Current for a motor on a turning arm passes through a sprung needle that stands on the arm's axis. Design the needle. Heights are in mm above the silver disc on which it stands.

- Tip: a bought domed silver rivet, with a head 0.8 high and a shank 1.5 in diameter and 1.5 long, soldered into the needle's lower end.
- Guide: a tube with a 3.1 bore from 24.5 to 53.3, then a 4.2 bore above.
- Spring: 3.8 outside diameter, pressing down with 1.7 N on the needle's top, which must stand at 56.8.
- If the arm is taken away, the needle may drop 2 mm and no more.
- It must slide freely and carry 0.6 A.
- Two a year are wanted.

A needle that must slide, yet not fall out, needs a step that the guide can catch. I use 3 mm drawn brass rod, 56 mm long, with a head 3.8 mm across and 1.5 mm high. The head runs in the 4.2 mm bore, carries the spring, and lands on the step after 2 mm.

The head is upset cold in a simple drilled clamp. It takes only 2.4 mm of rod, less than one diameter, so the rod does not buckle. Turning the needle from thicker bar would mean cutting a shank 18 diameters long, which would bend away from the tool.

C260 brass takes this forming without cracks. The lower end has a hole 1.6 mm wide and 2 mm deep for the rivet's shank and solder. Silver plating keeps the sliding surface conductive.

The model, in build123d:

```python
"""Contact needle. Its lower end lies on z = 0, which is 0.8 above the silver disc."""

from build123d import *

RIVET_SEAT, RIVET_SEAT_L = 1.6, 2  # it is soldered in here
NEEDLE_D = 3
NEEDLE_L = 56
NEEDLE_HEAD = 3.8
NEEDLE_HEAD_H = 1.5


def steps(*lengths):
    """Half section of a turned piece about z, from lengths (diameter, from z, to z)."""
    with BuildSketch(Plane.XZ) as section:
        for d, low, high in lengths:
            with Locations((0, low)):
                Rectangle(d / 2, high - low, align=Align.MIN)
    return section.sketch


with BuildPart() as needle:
    revolve(steps((NEEDLE_D, 0, NEEDLE_L), (NEEDLE_HEAD, NEEDLE_L - NEEDLE_HEAD_H, NEEDLE_L)), Axis.Z)
    Hole(RIVET_SEAT / 2, RIVET_SEAT_L)

result = needle.part
```
